Three live 250 V contact blades ride on a relay's rocking steel armature, and this part insulates them from it, holding their undersides 2.6 mm above the steel. Measured from the hinge and centreline, the 0.25 mm thick blades are clamped from 15.5 to 2.2 mm in front, under a plastic carrier with a groove 1 mm wide and 0.75 mm deep over each gap between their roots; the middle root is 7.4 mm wide, narrowing to 5.4 mm by 14 mm in front, the outer roots start 5.4 mm out, and the middle blade's soldered tag reaches 1.8 mm behind the hinge, between iron horns that stand 7 mm out and begin 1.9 mm in front. Screws in 3.7 mm sleeves pass down at 12 and 5.6 mm on the centreline, rivet ends 3 mm across hang 0.5 mm below the outer blades 7 mm out at the same distances, and every surface path must be 2.5 mm, in 200,000 relays a year.

The part is a block of insulation under clamping load, so it is injection moulded in glass-filled PBT, with every hole along the pull. It is 20 mm wide and 2.6 mm thick, which makes the path down its edges from blade to steel just longer than 2.5 mm.

Between the blade roots there is only 5.4 − 3.7 = 1.7 mm. A rib 0.8 mm wide and 0.9 mm high in each gap takes the surface path to about 3 mm. At the front edge, where the ribs stop, notches 1.2 mm deep remove the plastic between the blades.

The sleeves pass through 3.9 mm holes. Pockets 1.3 mm deep clear the rivet ends and leave 1.3 mm of plastic over the steel.

The block ends 2.7 mm in front of the hinge, clear of the horns. From there a shelf 10 mm wide and 1.2 mm thick runs back between them, so that solder or a loose strand under the tag meets plastic. It ends 2.2 mm behind the hinge, 0.4 mm past the tag's tip. A shelf that ended at 1.5 mm would stop 0.3 mm short of the tip, and a strand there could still reach the steel.

The model, in FreeCAD:

```python
"""Blade spacer: x from the centreline, y backward from the hinge, z upward from the blades' undersides."""

import FreeCAD as App
import Part
from FreeCAD import Vector

CARRIER_W, CARRIER_FRONT, CARRIER_BACK, CARRIER_R = 20, -15.5, -2.2, 2.5
SPACER_T, SPACER_BACK, POCKET_D, POCKET_DEPTH = 2.6, -2.7, 3.6, 1.3
SHELF_W, SHELF_END, SHELF_T = 10, 2.2, 1.2
SLEEVE_D = 3.7
RIB_W, RIB_H, RIB_PLAY, NOTCH_L = 0.8, 0.9, 0.1, 1.2
FIXING_YS = (-12, -5.6)
POLE_PITCH = 7
BLADE_W = 5.4
ROOT_W = 7.4
ROOT_GAP = 1.7
OUTER_ROOT_X, NOTCH_END = ROOT_W / 2 + ROOT_GAP, CARRIER_FRONT + NOTCH_L
SCREW_SPOTS = [(0, y) for y in FIXING_YS]
RIVET_SPOTS = [(x, y) for x in (-POLE_PITCH, POLE_PITCH) for y in FIXING_YS]


def block(width, front, back, bottom, height):
    """A box centred on x = 0."""
    return Part.makeBox(width, back - front, height, Vector(-width / 2, front, bottom))


def round_corners(shape, y, r):
    """Round the upright edges that stand at y."""
    edges = [
        e for e in shape.Edges
        if e.BoundBox.ZLength > 0.5 and e.BoundBox.YLength < 0.01 and abs(e.CenterOfMass.y - y) < 0.01
    ]
    return shape.makeFillet(r, edges)


def bars(left, right, front, back, height):
    """A block and its mirror image."""
    return [
        Part.makeBox(right - left, back - front, abs(height), Vector(x, front, min(height, 0)))
        for x in (left, -right)
    ]


def ribs(width, height, back):
    """Barriers between the blades' roots, inside the clamp."""
    middle = OUTER_ROOT_X - ROOT_GAP / 2
    return bars(middle - width / 2, middle + width / 2, NOTCH_END, back, height)


def notches(height):
    """Where the blades leave the clamp, the plastic between them is cut back to where they lie 2.7 apart."""
    return bars(BLADE_W / 2, OUTER_ROOT_X, CARRIER_FRONT, NOTCH_END, height)


spacer = block(CARRIER_W, CARRIER_FRONT, CARRIER_BACK, -SPACER_T, SPACER_T)
spacer = round_corners(spacer, CARRIER_FRONT, 1)
spacer = round_corners(spacer, CARRIER_BACK, CARRIER_R)
spacer = spacer.cut(block(CARRIER_W + 2, SPACER_BACK, CARRIER_BACK + 1, -SPACER_T - 1, SPACER_T + 2))  # clear of the yoke's horns

# a shelf covers the iron under the middle blade's tag, to 0.4 mm past its tip
shelf = block(SHELF_W, 2 * SPACER_BACK - SHELF_END, SHELF_END, -SPACER_T, SHELF_T)
shelf = round_corners(shelf, SHELF_END, 1)

spacer = spacer.fuse([shelf] + ribs(RIB_W, RIB_H, SPACER_BACK)).removeSplitter()

holes = [
    Part.makeCylinder(SLEEVE_D / 2 + RIB_PLAY, SPACER_T + 2, Vector(x, y, -SPACER_T - 1))
    for x, y in SCREW_SPOTS
]
pockets = [
    Part.makeCylinder(POCKET_D / 2, POCKET_DEPTH, Vector(x, y, -POCKET_DEPTH))
    for x, y in RIVET_SPOTS
]
spacer = spacer.cut(notches(-SPACER_T) + holes + pockets).removeSplitter()

result = spacer
Part.show(result)
```
